When a large circuit breaker opens, the arc between its contacts rises into a chute above them. There, 14 plates in a row cut it into 15 short arcs. Design the plate.

- The arc runs along the row, square to the plates, and arrives from below at the middle of their width. It has to be drawn upward into the plates by its own magnetic field.
- Fault current is up to 50 kA, for some tens of milliseconds.
- Each plate drops from above into a pair of slots in the chute's side walls. At their floor the slots are 86.8 mm apart from bottom to bottom and 2.2 mm wide, and they widen upward. The opening between the walls is 80 mm there.
- A flat baffle closes the slots 53 mm above their floor.
- The plates stand at a pitch of 5.3 mm, and gas must pass up between them.
- The plates must not rust in years of standing idle.
- Three chutes per breaker, 168,000 plates a year.

Steel is chosen because it is magnetic: an arc beside it is pulled toward the iron. The lower edge therefore has a notch that leads the arc in. It is about 50 mm wide at the mouth, narrows to 4 mm at a height of about 27 mm, and runs on as a slit up to 36 mm. With iron on both sides and above, the arc is drawn up to the slit's end, where 17 mm of unbroken plate lies over it.

The plate is 86.4 mm wide, so it drops into the slots with 0.2 mm to spare at each end, and about 3 mm of each edge is held by the wall. At 53 mm high it fills the slot up to the baffle, which keeps it down. A thickness of 2 mm fits the 2.2 mm slot and leaves 3.3 mm between plates for the gas.

At 168,000 a year it is blanked from strip in one stroke. The slit is twice as wide as the sheet is thick, which keeps the punch sturdy. Nickel plating, 8 µm, prevents rust.

The part in build123d (millimetres):

```python
"""Splitter, at its height in the breaker but centred on y = 0: z = 0 is the underside of the breaker's feet, and the slots' floor is at z = 236."""

from build123d import *

SPLITTER_Z = (236, 289)
SPLITTER_HALF = 43.2
SPLITTER_T = 2
SPLITTER_MOUTH = 24
SPLITTER_VEE = 26
SPLITTER_SLIT = (2, 36)


def front(y=0):
    return Plane.XZ.offset(-y)


def both(half):
    """The outline whose right half is given."""
    return [*half, *[(-p[0], *p[1:]) for p in reversed(half) if p[0]]]


def outline(*corners, mode=Mode.ADD):
    """A polygon in the open sketch; a corner's third number is its radius."""
    if sum(a[0] * b[1] - a[1] * b[0] for a, b in zip(corners, corners[1:] + corners[:1])) < 0:
        corners = corners[::-1]
    face = Face(Wire.make_polygon([c[:2] for c in corners]))
    for c in corners:
        if len(c) > 2:
            face = face.fillet_2d(c[2], [face.vertices().sort_by_distance((c[0], c[1], 0))[0]])
    add(face, mode=mode)


(low, high), (slit, deep) = SPLITTER_Z, SPLITTER_SLIT
with BuildPart() as p:
    with BuildSketch(front()):
        outline(*both([(SPLITTER_HALF, high, 1), (SPLITTER_HALF, low, 1), (SPLITTER_MOUTH, low, 2), (slit, low + SPLITTER_VEE, 2), (slit, low + deep, 1.5)]))
    extrude(amount=SPLITTER_T / 2, both=True)

result = p.part
```
